Choose the mains rectifier for a 600 W power module. At 90 V it carries 7.7 A; at 264 V the peaks reach 373 V, and surges come on top.

It stands against an aluminium heat sink that isn't earthed and that other live devices share. The sink has an M3 thread 19.5 mm above the board. Measured along the sink from that thread, there are 11 mm to the sink's end and 12.5 mm to the next device, whose 0.3 mm thick thermal pad starts 1 mm nearer. The sink's top overhangs 29.5 mm above the board.

The board has four 1.5 mm holes in a row, 5.08 mm apart, centred under the thread and 3 mm out from the sink's face. It is 1.6 mm thick. The heat sink may reach 110 °C. We buy 20,000 a year.

A single-phase bridge in a flat GBU package puts all four diodes on the heat sink with one screw. I choose an 800 V, 15 A type: about twice the mains peak and twice the current at 90 V. Its rating at a 110 °C heat sink still has to be checked on the data sheet.

The epoxy body insulates the diodes, so it needs no pad and can share the sink with other devices. It is 22 mm wide, 18.5 mm high and 4 mm thick. That just reaches the sink's end on one side and leaves 1.5 mm to the neighbour on the other, and 0.5 mm to the neighbour's pad.

The 3.5 mm screw hole is 14.8 mm above the body's foot, so the body starts 4.7 mm above the board. The leads have wide shoulders that end just above the board, and 1.2 mm ends that pass through it.

CAD program (CadQuery, mm):

```python
"""Bridge rectifier. A power package that stands with its back on x = 0."""

import cadquery as cq

PCB = 1.6
DEVICE_HOLE = 19.5
DEVICE_FOOT, LEAD_SHOULDER = DEVICE_HOLE - 14.8, 4.3  # height of the body's foot; the leads' shoulders end 0.4 mm above the board
BRIDGE_LEADS = [(3, y, 1.2) for y in (-7.62, -2.54, 2.54, 7.62)]


def leads(pins, top=0.5):
    pegs = cq.Workplane("XY", origin=(0, 0, top))
    for x, y, d in pins:
        pegs = pegs.moveTo(x, y).circle(d / 2).extrude(-(top + PCB + 1.2))
    return pegs


width = 22
height = 18.5
thick = 4
pins = BRIDGE_LEADS

body = (
    cq.Workplane("XY", origin=(0, 0, DEVICE_FOOT))
    .box(thick, width, height, centered=(False, True, False))
)
hole = cq.Workplane("YZ", origin=(0, 0, DEVICE_HOLE)).circle(1.75).extrude(2 * thick, both=True)
shoulders = (
    cq.Workplane("XY", origin=(0, 0, DEVICE_FOOT))
    .pushPoints([(x, y) for x, y, _ in pins])
    .rect(1.3, 2.4)
    .extrude(-LEAD_SHOULDER)
)

result = body.cut(hole).union(shoulders).union(leads(pins))
```
